- Right half of the housing for a walking toy's drive, split on the toy's middle plane. Sizes outward are from that plane; x is forward and z is up from the floor.
- Motor: 15.5 across, 12 over its flats, from x −13.4 to 5.2, axis at z 45.3 in the split. Its worm, 5.3 across, runs on to x 13.4.
- Worm wheel: 8.7 across, 2.4 wide, centred on the split, running on a fixed 1.5 mm steel pin at (9.9, 51.6). This half holds the pin, which reaches 5 mm out.
- Crankshaft at (19, 47.7): journal 5 across, with an 8 mm clutch inside. Its gear, 16.7 across, runs in the other half.
- Rear axle: 2 mm, at (−21.5, 39.8).
- A link outside pushes crankshaft and axle apart or together with up to 160 N. It runs 7.5 mm out.
- The housing stands on a floor at z 37.4, between fences 3.2 apart at x −5, which stand 7.5 to 9.1 out.
- A screw boss of the toy's body, up to 4.7 across, stands upright in the split at x 28.5.
- Four 0.7 mm leads must pass at z 54.5, clear of the link.
- 200,000 a year, indoors.

Everything inside lies on or across the split, so a half housing in moulded ABS opens straight, with every pocket facing the parting. Walls are 1.05 mm round the gears and 1.25 mm round the motor. The body ends 7.3 mm out, 0.2 mm short of the link.

The crank's journal runs in a 5.15 mm bore, and the axle has a boss of its own. A beam along the floor and a rib at crank height carry the link's thrust between them.

The wheel's pin is pressed into a blind hole of 1.48 mm. The wheel rubs on a 2.8 mm boss round that pin and, at the same level, on a ledge under its teeth; the relief between them is 0.7 mm deep and keeps a gate mark on the wheel from touching.

A lug drops between the fences. Two clips on the outside take the leads in a plain slot, 1.7 mm wide at its floor, which opens outward with 0.7° of draft a side. A drop of hot-melt glue holds the leads in each clip; it is kept below the jaws' tips, which end 6.9 mm out, 0.6 mm short of the link. Beads of 0.2 mm a side at the slot's mouth would fail: they undercut the outer mould half, whose steel keeps the jaws from springing, and they leave 1.3 mm open, so a single 0.7 mm lead slips out. Two 2 × 12 mm screws go through 5 mm bosses into the other half.

CAD program (CadQuery, mm):

```python
"""Gearbox lid. x is forward, as in the brief, but here y is up from the floor and z runs outward from the split."""

import math
import cadquery as cq

DRAFT = 0.7
SHUT_DRAFT = 4
CLEAR_D = 2.2
BOSS_D = 4.2
KNURLED = 0.04
RUN = 0.2
LEAD_IN = 0.3
BODY_SCREWS = [(28.5, 0), (-30.6, 9.4), (-30.6, -9.4)]
BAY_TOP = 37.4
FRONT_X = 19
REAR_X = -21.5
REAR_Z = 39.8
MOTOR_X = 5.2
MOTOR_Z = 45.3
MOTOR_D = 15.5
MOTOR_L = 18.6
MOTOR_BOSS_D = 4.8
MOTOR_TAB_Y = 3.5
WORM_M = 0.4
WORM_R = 2.3
WHEEL_TEETH = 20
WHEEL_W = 2.4
SPUR_M = 0.5
GEAR_TEETH = 32
SHIFT = 0.3
CENTRES = 9.93
WHEEL_SHAFT_D = 1.5
WHEEL_SHAFT_Y = (-5, 7)
CRANK_Z = 47.7
AXLE_D = 2
AXLE_BOSS = 8.4
CLUTCH_R = 4
CASE_IN, CASE_WALL, CRADLE_WALL, LID_BOSS, CASE_SCREWS = 6.05, 1.05, 1.25, 5, [(8.5, 39.7), (-16.8, 51.3)]
THRUST_D, RELIEF_R, RELIEF_DEEP = 2.8, 3.5, 0.7  # the wheel runs on a boss in the lid, and its gate in a relief round that
LUG_X = -5
LUG_W = 3
FENCE_OUT = 9.1
FENCE_TOP = 41.8
JOURNAL_D = 5
LOOM_Y = -4.7
LOOM_Z = 54.5
LOOM_PITCH = 0.8
CLIPS_X, CLIP_W, CLIP_JAW, CLIP_DEEP = (-8, 14.5), 2, 1, 3  # on the gearbox's lid; they keep the leads off the links
WHEEL_Z = MOTOR_Z + WORM_R + WORM_M * WHEEL_TEETH / 2
WHEEL_X = FRONT_X - math.sqrt(CENTRES**2 - (WHEEL_Z - CRANK_Z) ** 2)
CASE_OUT, MOTOR_REAR = CASE_IN + CRADLE_WALL, MOTOR_X - MOTOR_L
FAR = 60  # past any piece


def tan(degrees):
    return math.tan(math.radians(degrees))


def post(x, y, tip, root, d, draft=DRAFT):
    """A drafted boss or core, d across at its tip."""
    length = abs(root - tip)
    cone = cq.Solid.makeCone(d / 2, d / 2 + length * tan(draft), length, cq.Vector(x, y, tip), cq.Vector(0, 0, root - tip))
    return cq.Workplane(obj=cone)


def rib(xs, ys, zs, draft=DRAFT):
    """A drafted block. Along z it runs from its tip, where the other sizes hold, to its root."""
    width, depth = abs(xs[1] - xs[0]), abs(ys[1] - ys[0])
    grow = 2 * abs(zs[1] - zs[0]) * tan(draft)
    return (
        cq.Workplane("XY", origin=(sum(xs) / 2, sum(ys) / 2, zs[0]))
        .rect(width, depth)
        .workplane(offset=zs[1] - zs[0])
        .rect(width + grow, depth + grow)
        .loft(ruled=True)
    )


def cradle(grow):
    """Half of the motor's can, grown by a wall, with draft."""
    can = cq.Workplane("YZ", origin=(0, MOTOR_Z, 0)).circle((MOTOR_D + 0.1) / 2 + grow).extrude(FAR, both=True)
    return can.intersect(rib((MOTOR_REAR - grow, MOTOR_X + grow), (0, FAR), (CASE_IN + grow, 0), 0.55))


def gear_rooms(grow):
    """Pockets for wheel, worm, clutch and gear, or with grow the body round them."""

    def at(x, y, r, deep):
        drum = post(x, y, deep + grow, 0, 2 * (r + grow))
        return drum.edges(">Z").fillet(1.3) if grow and deep else drum

    rooms = [
        at(WHEEL_X, WHEEL_Z, WORM_M * (WHEEL_TEETH / 2 + 1) + RUN, WHEEL_W / 2 + RUN),
        rib((MOTOR_X + 1.1 - grow, FRONT_X - 2), (MOTOR_Z - 3.1 - grow, MOTOR_Z + 3.1 + grow), (3.2 + grow, 0)),
        at(WHEEL_X, WHEEL_Z, RELIEF_R, WHEEL_W / 2 + RUN + RELIEF_DEEP),
        at(FRONT_X, CRANK_Z, CLUTCH_R + 0.4, CASE_IN),
    ]
    if grow:
        gear_r = SPUR_M * (GEAR_TEETH / 2 + 1 - SHIFT) + RUN
        rooms.append(at(FRONT_X, CRANK_Z, gear_r + 0.05, 0))
    return rooms


def gearbox_openings():
    return [
        cq.Workplane("YZ", origin=(MOTOR_REAR - 2, MOTOR_Z, 0)).circle((MOTOR_BOSS_D + 0.1) / 2).extrude(MOTOR_L + 4),
        rib((MOTOR_REAR - 2, MOTOR_REAR + 1), (MOTOR_Z - 1.3, MOTOR_Z + 1.3), (MOTOR_TAB_Y + 0.7, 0), SHUT_DRAFT),  # for the terminals
        rib((MOTOR_REAR - 0.05, MOTOR_X + 0.05), (0, BAY_TOP + 1.2), (3.6, 0), SHUT_DRAFT),  # open under the motor, where the floor that the housing stands on closes it
        rib((MOTOR_X - 0.5, MOTOR_X + 2.5), (MOTOR_Z + 2, MOTOR_Z + MOTOR_D / 2 + 0.1), (WHEEL_W / 2 + RUN, 0)),  # the wheel runs close before the motor
        rib((REAR_X + BOSS_D / 2 + 0.1, MOTOR_REAR - CRADLE_WALL), (REAR_Z - 1, REAR_Z + 0.8), (CASE_IN, 0)),  # hollows the beam
        rib((BODY_SCREWS[0][0] - 2.8, FAR), (0, FAR), (2.7, 0), SHUT_DRAFT),  # the body's front boss passes
    ]


def wire_clip(x):
    """Two plain jaws, open outward; a drop of hot-melt glue below their tips holds the leads."""
    floor, half = -LOOM_Y - LOOM_PITCH, LOOM_PITCH + 0.05
    mouth = floor + CLIP_DEEP
    slot = rib((x - CLIP_W, x + CLIP_W), (LOOM_Z - half, LOOM_Z + half), (floor, mouth))  # widens outward, for draft
    return rib((x - CLIP_W / 2, x + CLIP_W / 2), (LOOM_Z - half - CLIP_JAW, LOOM_Z + half + CLIP_JAW), (mouth, 0)).cut(slot)


half = cradle(CRADLE_WALL)
for room in gear_rooms(CASE_WALL):
    half = half.union(room)
for x, y in CASE_SCREWS:
    half = half.union(post(x, y, LID_BOSS, 0, BOSS_D))

journal = cq.Workplane("XY", origin=(FRONT_X, CRANK_Z, CASE_IN)).circle((JOURNAL_D + 3) / 2).extrude(CASE_OUT - CASE_IN)
lug = cq.Workplane("XY", origin=(LUG_X - LUG_W / 2, BAY_TOP - 1, CASE_OUT)).box(
    LUG_W, FENCE_TOP - BAY_TOP + 1, FENCE_OUT - CASE_OUT, centered=False
)
half = (
    half.union(rib((CASE_SCREWS[1][0], MOTOR_REAR - 0.5), (CASE_SCREWS[1][1] - 1.2, CASE_SCREWS[1][1] + 1.2), (LID_BOSS - 0.4, 0)))
    .union(rib((REAR_X, MOTOR_X), (BAY_TOP - 1, FENCE_TOP), (CASE_OUT, 0)))  # beam and rib lead the link's thrust from the axle to the crank's bearing
    .union(rib((MOTOR_X, FRONT_X), (CRANK_Z - 0.7, CRANK_Z + 0.7), (CASE_OUT, 0)))
    .union(journal)
    .union(post(REAR_X, REAR_Z, AXLE_BOSS, 0, BOSS_D + 0.2))
    .union(lug)
    .union(post(WHEEL_X, WHEEL_Z, 1 - WHEEL_SHAFT_Y[0], 0, 3.8))
)
for x in CLIPS_X:
    half = half.union(wire_clip(x))

for room in [cradle(0)] + gear_rooms(0) + gearbox_openings():
    half = half.cut(room)
half = half.union(post(WHEEL_X, WHEEL_Z, WHEEL_W / 2 + RUN, WHEEL_W / 2 + CASE_WALL, THRUST_D))
half = half.cut(rib((-FAR, FAR), (0, BAY_TOP), (0, FAR / 4), 0.55))

# the crank's bearing, with a lead-in at its mouth
bore_r = (JOURNAL_D + RUN * 0.75) / 2
bearing = (
    cq.Workplane("XZ", origin=(FRONT_X, CRANK_Z, 0))
    .polyline([
        (0, CASE_OUT + 0.1),
        (bore_r + LEAD_IN + 0.1, CASE_OUT + 0.1),
        (bore_r, CASE_OUT - LEAD_IN),
        (bore_r, 0),
        (0, 0),
    ])
    .close()
    .revolve(360, (0, 0, 0), (0, 1, 0))
)
wheel_shaft = cq.Workplane("XY", origin=(WHEEL_X, WHEEL_Z, 0)).circle((WHEEL_SHAFT_D - KNURLED / 2) / 2).extrude(-WHEEL_SHAFT_Y[0])
half = (
    half.cut(bearing)
    .cut(post(REAR_X, REAR_Z, AXLE_BOSS, 0, AXLE_D + RUN / 2, 0.55))
    .cut(wheel_shaft)
)
for x, y in CASE_SCREWS:
    half = half.cut(post(x, y, LID_BOSS, 0, CLEAR_D))

result = half
```
